When a breaker's closing spring is charged, a hinged dog drags the cam shaft round, and this arm carries the dog on the 30 mm shaft. The dog swings close to one face of the arm on a pin with a 10 mm press seat, 32.5 from the shaft's axis; its return spring, 6 mm in outside diameter, lies in a plane 4 mm inside that same face and hooks to a 5 mm pin, 27 from the axis and 110° ahead of the dog's pin in the sense of rotation. Seen from the dog's side the shaft turns clockwise; its 6 mm cross hole lies halfway along the arm and points 83° ahead of the dog's pin. Charging takes 42 N m, a forced hand lever 100 N m, the dog pulls with up to 2.4 kN in normal use, the shaft leaves 15 mm of length, and 1,500 are needed a year.

Two arms at odd angles and in two thicknesses would mean much milling from bar, so the arm is an investment casting in steel, with only faces and holes machined.

It uses 14.5 of the 15 mm. The full thickness runs from the 42 mm hub to a 19 mm boss for the dog's pin, because that pin is overhung and needs a long press seat.

The spring's arm is only 6.5 thick and sits at the face away from the dog. That frees 8 mm beside it, so the spring lies in its plane with 1 mm to spare, and its pull stays close to the dog.

A 6 mm cross pin through hub and shaft carries the torque. At 100 N m each of its two sections takes 100 / 0.03 = 3.3 kN, or 118 MPa, which a steel pin bears. The hub's wall is 6 mm round the shaft.

CAD program (build123d, mm):

```python
"""Dog arm. Pinned to the cam shaft; the dog's spring lies beside its thin lug.

The shaft's axis is y, with y = 0 halfway through the hub; the dog swings beside the face at y = -7.25.
"""

from math import acos, atan2, cos, degrees, hypot, radians, sin
from build123d import *

FRONT = (1, 0, 0)
RIGHT = (0, 1, 0)
UP = (0, 0, 1)
ORIGIN = (0, 0, 0)


def polar(radius, angle, about=(0, 0)):
    return about[0] + radius * cos(radians(angle)), about[1] + radius * sin(radians(angle))


def heading(start, end):
    return degrees(atan2(end[1] - start[1], end[0] - start[0]))


def swung(point, angle, about=(0, 0)):
    """A point of a lever, given from its pivot, after the lever has turned."""
    return polar(hypot(*point), heading((0, 0), point) + angle, about)


def xz(point, y):
    """A point of the side view at a given y."""
    return point[0], y, point[1]


CAM_D = 30
CAM_HUB_D = 42
TOOTH_ANGLE = -151
DOG_T = 8
DOG_EYE_D = 19
DOG_ARM_T = 14.5
DOG_PIN_SEAT = 10
DOG_PIVOT = polar(32.5, 54)
DOG_ANCHOR = (27, -56)
HOOK_PIN_D = 5


def on_y(y):
    """Sketch in x and z; extrudes toward -y."""
    return Plane.XZ.offset(-y)


def at(point, way=UP, across=None):
    """A place with the piece's z along way and its x along across."""
    return Location(Plane(point, across or (RIGHT if way[0] else FRONT), way))


def arm(hub_radius, tip, tip_radius):
    """A lever's outline: two circles and their tangents."""
    way, spread = heading((0, 0), tip), degrees(acos((hub_radius - tip_radius) / hypot(*tip)))
    nose = [polar(tip_radius, way + a, tip) for a in (-spread, 0, spread)]
    heel = [polar(hub_radius, way + a) for a in (spread, 180, -spread)]
    return Face(Wire([Edge.make_three_point_arc(*nose), Edge.make_line(nose[2], heel[0]), Edge.make_three_point_arc(*heel), Edge.make_line(heel[2], nose[0])]))


def bosses(d, length, way, points, mode=Mode.ADD):
    with Locations(*[at(point, way) for point in points]):
        Cylinder(d / 2, length, align=(Align.CENTER, Align.CENTER, Align.MIN), mode=mode)


def holes(d, depth, way, points):
    bosses(d, depth, way, points, Mode.SUBTRACT)


def through(d, way, points, reach=300):
    """Holes that run both ways from their points."""
    holes(d, 2 * reach, way, [Vector(point) - Vector(way) * reach for point in points])


cast = False

pivot, (reach, angle), back = swung(DOG_PIVOT, TOOTH_ANGLE), DOG_ANCHOR, on_y(DOG_ARM_T / 2)
anchor = polar(reach, TOOTH_ANGLE + angle)
with BuildPart() as carrier:
    extrude(back * arm(CAM_HUB_D / 2, pivot, DOG_EYE_D / 2), DOG_ARM_T)
    extrude(back * arm(5, anchor, 5), DOG_ARM_T - DOG_T)
    if not cast:
        for d, point in ((CAM_D, (0, 0)), (DOG_PIN_SEAT, pivot), (HOOK_PIN_D, anchor)):
            through(d, RIGHT, [xz(point, 0)])
        through(6, FRONT, [ORIGIN])

result = carrier.part
```
